Four slim uprights help to hold the upper deck of a small drone 20 mm above the lower one, at nose and tail. Taking the lower deck's face as datum, an M2 screw enters each from below to a depth of 4 mm, and another from above by 3.6 to 4.4 mm. Soft sleeves, 5.8 mm across outside, are then pushed over them and need at least 1 mm of wall all round; they must not creep up. Each upright has to be held with pliers while its lower screw is tightened. In a hard landing the upper deck pushes down with 26 N in all. The yearly need is 8,000.

The sleeve sets the upper limit: 5.8 mm less two 1 mm walls leaves 3.8 mm. The pillar is 3.5 mm, which gives the sleeve 1.15 mm and still leaves 0.75 mm of metal round an M2 thread. That ring is 6.5 mm², so even the whole 26 N on one pillar is about 4 MPa.

Free-cutting brass C360 turns and taps cleanly at such a thin wall. The bar is drilled through at 1.6 mm and tapped 5.5 mm deep from each end, over a millimetre deeper than the longest screw reaches, so no screw bottoms before it clamps. Both ends are alike, so it can go in either way up.

A knurl on the outside, drawn as a plain cylinder, gives pliers a hold and keeps the sleeve from creeping. The end edges have 0.2 mm chamfers.

The model, in FreeCAD:

```python
"""Pillar."""

import FreeCAD as App
import Part
from FreeCAD import Vector

POST_L = 20
M2 = 2
PILLAR_D = 3.5
POST_THREAD = 5.5
TAP_DRILL, POST_CHAMFER = 1.6, 0.2

# knurled for pliers and for its sleeve; the knurl is drawn plain
pillar = Part.makeCylinder(PILLAR_D / 2, POST_L)
rims = [e for e in pillar.Edges if isinstance(e.Curve, Part.Circle)]
pillar = pillar.makeChamfer(POST_CHAMFER, rims)
pillar = pillar.cut(Part.makeCylinder(TAP_DRILL / 2, POST_L))
for z in (POST_L - POST_THREAD, 0):
    pillar = pillar.cut(Part.makeCylinder(M2 / 2, POST_THREAD, Vector(0, 0, z)))

result = pillar
Part.show(result)
```
